Cover for a 150 V DC buffer tank that also carries its two supply sockets; 5,000 a year. Datum: centre of the lid's underside, mm.
- Supports: 23 diameter flanges at (-104.5, -40) and (104.5, 40), level with the datum; flat corners at (-104.5, 40) and (104.5, -40), 1.5 lower.
- Tank: 182.4 x 92.4 at the rim, 1.5 down; ends reach x = ±109, corners have 12.5 radius. Long walls dip to 8 down over 145.
- Posts: 7.5 diameter, 11.5 high, at (-103, -13) and (103, 18).
- Sockets: above the two flanges. Each body's flange seats 7.5 up on a 2 thick wall; shank 12 with flats 10.4 apart; 18 diameter nut beneath. Pins engage by 11.
- Release buttons 12.5 from the socket axes, 11.5 to 18.5 down, must be covered.
- Let out 23 W of heat; bar a 12 mm finger.
- Hands lift it with about 16 N.

Polycarbonate insulates and stands a drop, so the lid is injection moulded in it, clear grey, with a 2.5 mm top.

The skirt is 19 mm deep at the corners, where it covers the release buttons. Along the sides it is 6.5 mm deep and ends 1.5 mm above the dipped walls. Four vents, each 107 x 7 mm, let out vapour and stop a 12 mm finger.

Hollow bosses, 7.5 mm high, give the socket nuts room under the lid. Their flatted holes keep the sockets from turning. Two 1.5 mm pips make up the height at the lower corners.

One post hole is round and the other a slot. Turned end for end, neither lines up. The lid then stands 11.5 mm high on the posts, clear of the pins' 11 mm engagement as long as it lies level. Two posts cannot keep it level, though. The clearance is only 0.5 mm, and one socket lies 26 mm from the line through the posts, so a tilt of little over 1° sets it on its pin. The other socket lies across that line and rises, so rocking alone closes no circuit, but the buffer can then be live at one pole under a raised lid. The lid must therefore carry a label: seat the lid fully before plugging the leads into the supply, and unplug them before lifting it. Tabs at both ends reach 11 mm past the skirt for the fingers.

The part in CadQuery (millimetres):

```python
"""Lid."""

import math

import cadquery as cq

WALL, DRAFT = 2.5, 1
INSIDE_R = WALL / 2
LOBE_X = 104.5
LOBE_Y = 40
POSTS = [(-103, -13), (103, 18)]  # unequal offsets key the lid
CUPS = [(-LOBE_X, -LOBE_Y), (LOBE_X, LOBE_Y)]
PLAIN_CORNERS = [(-LOBE_X, LOBE_Y), (LOBE_X, -LOBE_Y)]
FLANGE_T = 1.5
LID_L, LID_W, LOBE_R = 225, 104, 15.5
CORNER_R = 2
SKIRT_H, SIDE_H, END_H, SKIRT_DRAFT = 19, 6.5, 4, 0.75
SIDE_CUT, END_CUT = (140, 180), (36, 55)
GRIP_X, GRIP_W = 123.5, 55
VENT_L, VENT_W, VENT_PITCH = 107, 7, 16
BOSS_D, BOSS_H, BOSS_WALL = 23.5, 7.5, 2
POST_HOLE, POST_SLOT = 8.5, 6
BODY_KEY_D = 12
BODY_KEY_AF = 10.4


def trapezium(low, high, z0, z1):
    """Corners of a trapezium that is `low` wide at z0 and `high` wide at z1."""
    return [(-low / 2, z0), (low / 2, z0), (high / 2, z1), (-high / 2, z1)]


def lid_outline(inset=0, z=0):
    """Rounded outline with a lobe at each corner, drawn `inset` inside the lid's edge."""
    lobe = cq.Vector(LOBE_X, LOBE_Y)
    reach = LOBE_R + CORNER_R
    end_x, side_y = LID_L / 2 + CORNER_R, LID_W / 2 + CORNER_R
    end = cq.Vector(end_x, LOBE_Y - math.sqrt(reach**2 - (end_x - LOBE_X) ** 2))
    side = cq.Vector(LOBE_X - math.sqrt(reach**2 - (side_y - LOBE_Y) ** 2), side_y)

    def corner(centre, flat):
        """Start, middle and end of the arc from a straight edge to the lobe."""
        to_lobe = (lobe - centre).normalized()
        return [centre + d * (CORNER_R + inset) for d in (flat, (flat + to_lobe).normalized(), to_lobe)]

    tip = lobe + cq.Vector(1, 1).normalized() * (LOBE_R - inset)
    quarter = corner(end, cq.Vector(-1, 0)) + [tip] + corner(side, cq.Vector(0, -1))[::-1]
    points = [(p.x, p.y) for p in quarter]

    outline = cq.Workplane("XY", origin=(0, 0, z)).moveTo(points[0][0], -points[0][1])
    for sx, sy in ((1, 1), (-1, 1), (-1, -1), (1, -1)):
        p = [(sx * x, sy * y) for x, y in points]
        if sx != sy:
            p.reverse()
        outline = (
            outline.lineTo(*p[0])
            .threePointArc(p[1], p[2])
            .threePointArc(p[3], p[4])
            .threePointArc(p[5], p[6])
        )
    return outline.close()


def skirt_block(top, bottom):
    """Drafted block of the skirt's height, from its insets at the top and bottom."""
    wires = [lid_outline(top).val(), lid_outline(bottom, -SKIRT_H).val()]
    return cq.Workplane(obj=cq.Solid.makeLoft(wires, True))


def key_outline(z, grow):
    """Circle with two flats."""
    r, y = BODY_KEY_D / 2 + 0.1 + grow, BODY_KEY_AF / 2 + 0.1 + grow
    x = math.sqrt(r**2 - y**2)
    return (
        cq.Workplane("XY", origin=(0, 0, z))
        .moveTo(-x, -y)
        .lineTo(x, -y)
        .threePointArc((r, 0), (x, y))
        .lineTo(-x, y)
        .threePointArc((-r, 0), (-x, -y))
        .close()
        .val()
    )


# Skirt, cut away along the sides and under the grips
lean = SKIRT_H * math.tan(math.radians(SKIRT_DRAFT))
lid = skirt_block(0, lean).cut(skirt_block(WALL, WALL - lean))
for plane, (high, low), depth in (("XZ", SIDE_CUT, SIDE_H), ("YZ", END_CUT, END_H)):
    lid = lid.cut(
        cq.Workplane(plane)
        .polyline(trapezium(low, high, -SKIRT_H, -depth))
        .close()
        .extrude(LID_L, both=True)
    )

# Top with its two grips
top = lid_outline().extrude(WALL)
for end in (-1, 1):
    grip = [(end * y, x) for x, y in trapezium(GRIP_W + 22, GRIP_W, LID_L / 2, GRIP_X)]
    top = top.union(cq.Workplane("XY").polyline(grip).close().extrude(WALL))
lid = lid.union(top)
lid = lid.faces(">Z").edges().fillet(1.5)
lid = lid.faces(cq.selectors.NearestToPointSelector((0, 0, 0))).edges().fillet(INSIDE_R)

# Vents and post holes
vents = (
    cq.Workplane("XY")
    .rarray(1, VENT_PITCH, 1, 4)
    .slot2D(VENT_L, VENT_W)
    .extrude(WALL, taper=-DRAFT)
)
post_slot = (
    cq.Workplane("XY")
    .pushPoints([(POSTS[0][0], POSTS[0][1] + POST_SLOT / 2)])
    .slot2D(POST_SLOT + POST_HOLE, POST_HOLE, 90)
    .extrude(WALL, taper=-DRAFT)
)
post_hole = (
    cq.Workplane("XY")
    .pushPoints([POSTS[1]])
    .circle(POST_HOLE / 2)
    .extrude(WALL, taper=-DRAFT)
)
lid = lid.cut(vents).cut(post_slot).cut(post_hole)

# Hollow bosses for the sockets
key = cq.Workplane(
    obj=cq.Solid.makeLoft(
        [
            key_outline(BOSS_H - BOSS_WALL, 0),
            key_outline(BOSS_H, BOSS_WALL * math.tan(math.radians(DRAFT))),
        ]
    )
)
for x, y in CUPS:
    boss = (
        cq.Workplane("XY")
        .circle(BOSS_D / 2)
        .extrude(BOSS_H, taper=DRAFT)
        .faces(">Z")
        .edges()
        .fillet(0.8)
    )
    hollow = (
        cq.Workplane("XY")
        .circle(BOSS_D / 2 - BOSS_WALL)
        .extrude(BOSS_H - BOSS_WALL, taper=DRAFT)
        .faces(">Z")
        .edges()
        .fillet(0.5)  # clears the ring nut
    )
    lid = (
        lid.union(boss.translate((x, y, 0)))
        .cut(hollow.translate((x, y, 0)))
        .cut(key.translate((x, y, 0)))
    )

# Pips that land on the plain ledge corners
pips = cq.Workplane("XY").pushPoints(PLAIN_CORNERS).circle(1.5).extrude(-FLANGE_T)
lid = lid.union(pips)

result = lid
```
